Job: one of two pawls that lock the wrist of a passive hand prosthesis against a toothed sector. 150 a year.

Datum: its pivot, a 3 mm pin. x points to the forearm, z to the back of the hand.
- The sector turns about x 26, z 2. Tooth roots lie at 21.1 mm radius, tips at 22 mm; locking faces lean 14 degrees from radial.
- In full bite the pawl's tip rests in a root at x 7.2, z -7.6.
- Worst load: 830 N from one tooth, pushing toward the pivot.
- A coil spring, 2.4 mm outside, presses down at x -4.9, with its foot at z 2 in full bite. It must not wander.
- To release, a lever's rounded toe rises 1.2 mm from z 0.15 at x -7.7. The pawl must then clear the teeth.
- Side room: 2.4 mm. The second pawl works alongside.

A tooth pushes with 830 N on a face about 0.9 mm deep, so at 2.28 mm thickness the contact sees some 400 MPa. That calls for hardened steel. I cut the pawl from flat 420 stainless by laser, drill it, harden it and tumble the edges.

It works as a short strut: the load's line passes within half a millimetre of the pivot, so the load barely turns it either way. The tip's flank follows the leaning tooth face. Behind it the body widens toward a hub of 3.2 mm radius round a 3.1 mm hole. The nose stands beside the load's line and bends as well. The line runs 0.6 mm outside its inner corner. I made the tip's flank 3.4 mm long, so the nose is 2.3 mm wide there: 160 MPa of compression and 710 MPa of bending add up to some 870 MPa. If the tooth bears on the tip's very edge, it is 1030 MPa, and hardened 420 yields at about 1350. A flank of 2.6 mm would leave the nose only 1.7 mm wide, at 1300 to 1600 MPa, which is too weak. The pawl as drawn still needs a proof load.

A tail 1.8 mm thick reaches 8.6 mm back, over the lever's toe. The toe's 1.2 mm at 7.7 mm turns the pawl about 9 degrees, and it clears the teeth at 5.1. The spring sits on the tail between the hub and a 0.7 mm lip.

The part in build123d (millimetres):

```python
"""Long pawl, in full bite, with its pivot at the origin. It is drawn flat: y here is the brief's z, and the thickness runs along z."""

import math
from build123d import *

PIN_3 = 3
RUN = 0.1  # play of a pin in a drilled running hole
WRIST = (-14.5, 12)
LAST_LOCK = 33
TOOTH_ROOT = 21.1
TEETH, TOOTH_PITCH, FIRST_TOOTH = 8, 4.5, 25.5
PAWL_AT = (-40.5, 10)
PAWL_THICK = 2.28
PAWL_HUB = 3.2
TAIL, TAIL_UNDER, TAIL_HIGH, LIP = 8.6, 0.2, 2, (2, 0.7)
LAST_TOOTH = FIRST_TOOTH - (TEETH - 1) * TOOTH_PITCH
PAWL_TIPS = {"long": LAST_TOOTH + LAST_LOCK, "short": LAST_TOOTH + LAST_LOCK - TOOTH_PITCH / 2}


def polar(centre, radius, angle):
    return (centre[0] + radius * math.cos(math.radians(angle)), centre[1] + radius * math.sin(math.radians(angle)))


def on_wrist(radius, angle):
    return polar(WRIST, radius, 180 + angle)


def shape(*corners, mode=Mode.ADD):
    turn = sum(a[0] * b[1] - b[0] * a[1] for a, b in zip(corners, corners[1:] + corners[:1]))
    Polygon(*(corners if turn > 0 else corners[::-1]), align=None, mode=mode)


def box(a, b, mode=Mode.ADD):
    shape(a, (b[0], a[1]), b, (a[0], b[1]), mode=mode)


kind = "long"

angle = PAWL_TIPS[kind]
tip = tuple(a - b for a, b in zip(on_wrist(TOOTH_ROOT, angle), PAWL_AT))
with BuildPart() as part:
    with BuildSketch():
        shape(tip, polar(tip, 2.2, 132 + angle), polar((0, 0), PAWL_HUB - 0.2, angle - 15), (0, 0), polar((0, 0), PAWL_HUB - 0.2, 250), polar(tip, 3.4, 193 + angle))  # the flank's 3.4 keeps the nose wide enough to bear a tooth's push
        Circle(PAWL_HUB)
        box((-TAIL, TAIL_UNDER), (0, TAIL_HIGH))
        box((-TAIL, TAIL_UNDER), (LIP[0] - TAIL, TAIL_HIGH + LIP[1]))  # the spring sits between this lip and the hub
        Circle((PIN_3 + RUN) / 2, mode=Mode.SUBTRACT)
    extrude(amount=PAWL_THICK)

result = part.part
```
